One upright shaft drives both discs of a press's tool turret through two chains. Its bearings and motor hang on a plate inside a frame column. Design this plate, which also tightens the chains. Distances are from the column web's face, heights from the floor.

- The web is 30 mm thick and 550 mm wide, and the plate must be fitted and adjusted from the shaft's side.
- Two bearing risers, each 190 mm wide and 60 mm high, sit at 830 and 1330 mm. Their feet lie 40 mm from the web when the chains are new.
- A motor shelf, 200 mm wide, rests at 1600 mm. The gear motor weighs 32 kg. At peak torque it twists the shelf about the shaft with 2000 N m x 19 / 57 teeth = 667 N m.
- To tighten the chains, everything must move up to 20 mm toward the web and stay parallel to it.
- The chains run at 727 and 1438 mm. At peak torque each pulls away from the web with 2000 N m / 0.23 m / 2 = 4.3 kN.
- 40 a year.

The plate has to hold against the chains' pull and still be adjustable, all from one side. It is S235, 200 x 820 x 20 mm, plasma-cut and then welded to the risers and the shelf.

Four M12 jack screws, tapped through it, stand on the web and set the gap, 20 mm at first. Four more M12 screws draw the plate against them. Backing out the jacks and drawing the plate after them takes up 20 mm, or 40 mm of chain. With two screws of each kind at both 930 and 1230 mm, the fitter can keep the plate parallel.

The drawing screws' heads are sunk 10 mm. An M12 x 45 screw then reaches 15 mm into the web; from the plate's face it would reach only 5 mm.

Each riser pulls with about 4.4 kN, 100 mm beyond the nearest screws. Even with the counterbores counted as through holes, the plate sees 440,000 / (136 x 20² / 6) = 49 MPa in bending. The motor's twist adds a shear of 667,000 / (0.3 x 136 x 20²) = 41 MPa. Together that is √(49² + 3 x 41²) = 86 MPa, well under the 225 MPa at which S235 of this thickness yields.

CAD program (build123d, mm):

```python
"""Drive plate. The column web's face lies at x = -2320, and x runs from it toward the shaft; z is the height from the floor."""

import math
from collections import namedtuple
from build123d import *

RIGHT = (1, 0, 0)
WEB_X = (-2320, 2380)
DRIVE_PLATE_Z = (780, 1600)
TAKE_UP, DRIVE_PLATE_T, DRIVE_PLATE_SINK, DRIVE_SCREW_Z = 20, 20, 10, (930, 1230)  # the drive plate stands off its web on jack screws, and is drawn toward it to tighten the chains
DRIVE_PLATE_X = (WEB_X[0] + TAKE_UP, WEB_X[0] + TAKE_UP + DRIVE_PLATE_T)
Bolts = namedtuple("Bolts", "kind d length places")
CAP = "ISO4762"
FLUSH = "ISO10642"
CLEARANCE = {4: 4.5, 5: 5.5, 6: 6.6, 8: 9, 10: 11, 12: 13.5, 16: 17.5, 20: 22}
PITCH = {4: 0.7, 5: 0.8, 6: 1, 8: 1.25, 10: 1.5, 12: 1.75, 16: 2, 20: 2.5, 24: 3, 30: 3.5}
CAP_HEAD = {4: 7, 5: 8.5, 6: 10, 8: 13, 10: 16, 12: 18, 16: 24, 20: 30, 30: 45}


def aim(point, way, across=None):
    """The place at point whose z axis runs along way."""
    return Location(Plane(origin=point, z_dir=way, x_dir=across))


def bolts(kind, d, length, way, points):
    return Bolts(kind, d, length, [aim(p, way) for p in points])


def row(count, pitch, middle=0):
    return [middle + pitch * (k - (count - 1) / 2) for k in range(count)]


def about(middle, size):
    return middle - size / 2, middle + size / 2


DRIVE_PLATE_BOLTS = bolts(CAP, 12, 45, RIGHT, [(DRIVE_PLATE_X[1] - DRIVE_PLATE_SINK, y, z) for y in row(2, 150) for z in DRIVE_SCREW_Z])
DRIVE_JACK_BOLTS = bolts(CAP, 12, 45, RIGHT, [(WEB_X[0] + 45, y, z) for y in row(2, 100) for z in DRIVE_SCREW_Z])
ADD = Mode.ADD
CUT = Mode.SUBTRACT
BASED, HUNG = (Align.CENTER, Align.CENTER, Align.MIN), (Align.CENTER, Align.CENTER, Align.MAX)


def block(x, y, z, mode=ADD):
    with Locations(tuple(sum(s) / 2 for s in (x, y, z))):
        Box(*(abs(s[1] - s[0]) for s in (x, y, z)), mode=mode)


def clear(*groups, sink=0):
    """Clearance holes, countersunk for flush screws, counterbored by sink for cap screws."""
    for b in groups:
        with Locations(*b.places):
            Cylinder(CLEARANCE[b.d] / 2, b.length, align=HUNG, mode=CUT)
            if b.kind == FLUSH:
                Cone(b.d / 2, 1.12 * b.d, 0.62 * b.d, align=HUNG, mode=CUT)
            if sink:
                Cylinder(CAP_HEAD[b.d] / 2 + 1, sink, align=BASED, mode=CUT)


def tap(*groups, over=None):
    """Tapped holes, three pitches deeper than their screws reach."""
    for b in groups:
        with Locations(*b.places):
            Cylinder(b.d / 2, b.length + (math.ceil(3.1 * PITCH[b.d]) if over is None else over), align=HUNG, mode=CUT)


with BuildPart() as p:
    block(DRIVE_PLATE_X, about(0, 200), DRIVE_PLATE_Z)
    clear(DRIVE_PLATE_BOLTS, sink=DRIVE_PLATE_SINK)
    tap(DRIVE_JACK_BOLTS)

result = p.part
```
